- Plain bearing between a pool cleaner's wheel and its fixed axle.
- Datum: the axle's shoulder; distances run toward the axle's free end.
- Axle: moulded, Ø22 at the shoulder, tapering to Ø21.6 at 19.2 mm, where a retainer stands.
- The shoulder has two Ø3.2 holes, 13 mm either side of the axis.
- Wheel: acetal. Its hub is Ø32 and 17.2 mm long, with a bore tapering from Ø26.3 on the shoulder's side to Ø25.9.
- The bearing must stand still on the axle, and take the wheel's side thrust at the shoulder.
- Up to 160 N across the axis, at up to 50 rpm.
- Runs in pool water with fine sand, and is never greased.
- 80,000 a year, four in each cleaner.

Acetal runs badly on itself, so the bush needs another plastic that slides wet and doesn't swell. HDPE does both and is cheap to mould. The load is light: 160 N over 26 × 17 mm is 0.36 MPa.

Outside, the bush tapers from Ø26 with the same draft as the wheel's bore, which keeps 0.3 mm of play along the whole length. Inside it has 0.2 mm of play on the axle. Six small ribs crush as it is pushed on and take that play up, so that it sits centred although both parts are moulded. If the circle within them were the axle's own size, Ø22 at the shoulder and Ø21.6 at 19.2 mm, they would only touch, and a bush moulded slightly large would sit loose. So each rib comes to a point 0.1 mm further in, which gives 0.2 mm to crush on the diameter. Flat and 1.2 mm wide, the ribs would stretch the thin bush instead, and take up to 0.2 mm of the wheel's 0.3 mm of play.

A flange of Ø32 × 1.5 mm lies between shoulder and hub for the side thrust. With it, the hub still has 0.5 mm of end play in 19.2 mm. Two pins, Ø3 and 2.5 mm long, enter the shoulder's holes, so the bush can't turn and wear the axle. The mould parts on the flange.

The model, in build123d:

```python
"""Wheel bush. Its z = 0 is the end at the retainer, and z rises toward the axle's shoulder, which is at z = 19.2."""

from math import radians, tan
from build123d import *

DRAFT = 0.6
BUSH_PLAY, CRUSH, CRUSH_RIB, CRUSH_RIBS = 0.2, 0.1, (1, 1), 6  # the bush's play on the axle, on the diameter; how far each rib's point lies inside the axle's surface; the section of each rib at z = 0, a square that stands on its corner; the number of ribs
HUB_D = 32
STUB_D, STUB_Y, PEDESTAL_Y = 22, 173, 192.2
WHEEL_BUSH_D, WHEEL_BUSH_FLANGE = 26, 1.5
KEY_W, KEY_H = 3, 2.5
ADD = Mode.ADD
MIDDLE = [(0, 0)]


def lean(depth, draft=DRAFT):
    """How far a drafted wall comes in over this depth."""
    return abs(depth) * tan(radians(draft))


def rounded(size, r=0):
    def outline(grow):
        with BuildSketch() as sketch:
            if r:
                RectangleRounded(size[0] + 2 * grow, size[1] + 2 * grow, max(r + grow, 0.2))
            else:
                Rectangle(size[0] + 2 * grow, size[1] + 2 * grow)
        return sketch.sketch.face()

    return outline


def lofted(wires):
    """A ruled loft, whose flat faces are true planes."""
    faces = Solid.make_loft(wires, True).faces()
    flat = lambda face: face.geom_type == GeomType.BSPLINE and face.is_planar
    return Solid(Shell([Face(face.outer_wire()) if flat(face) else face for face in faces]))


def drafted(outline, z0, z1, draft=DRAFT):
    if not draft:
        return Solid.extrude(outline(0).moved(Pos(0, 0, z0)), (0, 0, z1 - z0))
    return lofted([outline(grow).outer_wire().moved(Pos(0, 0, z)) for z, grow in ((z0, 0), (z1, -lean(z1 - z0, draft)))])


def place(solid, spots=MIDDLE, mode=ADD, on=Plane.XY):
    add([solid.moved(on.location * (spot if isinstance(spot, Location) else Pos(*spot))) for spot in spots], mode=mode)


def pad(outline, z0, z1, spots=MIDDLE, draft=DRAFT, mode=ADD, on=Plane.XY):
    place(drafted(outline, z0, z1, draft), spots, mode, on)


def post(d, z0, z1, spots=MIDDLE, draft=DRAFT, mode=ADD, on=Plane.XY):
    foot, height = Plane((0, 0, z0), (1, 0, 0), (0, 0, z1 - z0)), abs(z1 - z0)
    place(Solid.make_cone(d / 2, d / 2 - lean(height, draft), height, foot) if draft else Solid.make_cylinder(d / 2, height, foot), spots, mode, on)


def turned(points, spots=MIDDLE, mode=ADD, on=Plane.XY):
    """A section of (radius, z) revolved about z."""
    place(Solid.revolve(Face(Wire.make_polygon([(r, 0, z) for r, z in points])), 360, Axis.Z), spots, mode, on)


def around(count, start=0):
    return [Rot(0, 0, start + k * 360 / count) for k in range(count)]


length, flange = PEDESTAL_Y - STUB_Y, PEDESTAL_Y - STUB_Y - WHEEL_BUSH_FLANGE
bore = (STUB_D + BUSH_PLAY) / 2
with BuildPart() as bush:
    turned([(bore - lean(length), 0), (WHEEL_BUSH_D / 2 - 0.6, 0), (WHEEL_BUSH_D / 2 - lean(flange - 0.5), 0.5), (WHEEL_BUSH_D / 2, flange), (HUB_D / 2, flange), (HUB_D / 2, length), (bore, length)])
    # a square's corner comes in by the root of 2 times as much as its sides, so their draft is less and the points follow the axle's taper
    pad(rounded(CRUSH_RIB), 0, length - 1, [turn * Pos(STUB_D / 2 - CRUSH + CRUSH_RIB[0] / 2**0.5 - lean(length), 0) * Rot(0, 0, 45) for turn in around(CRUSH_RIBS, 30)], DRAFT / 2**0.5)
    post(KEY_W, length, length + KEY_H, [(s * (HUB_D + STUB_D - 2) / 4, 0) for s in (-1, 1)], 3)

result = bush.part
```
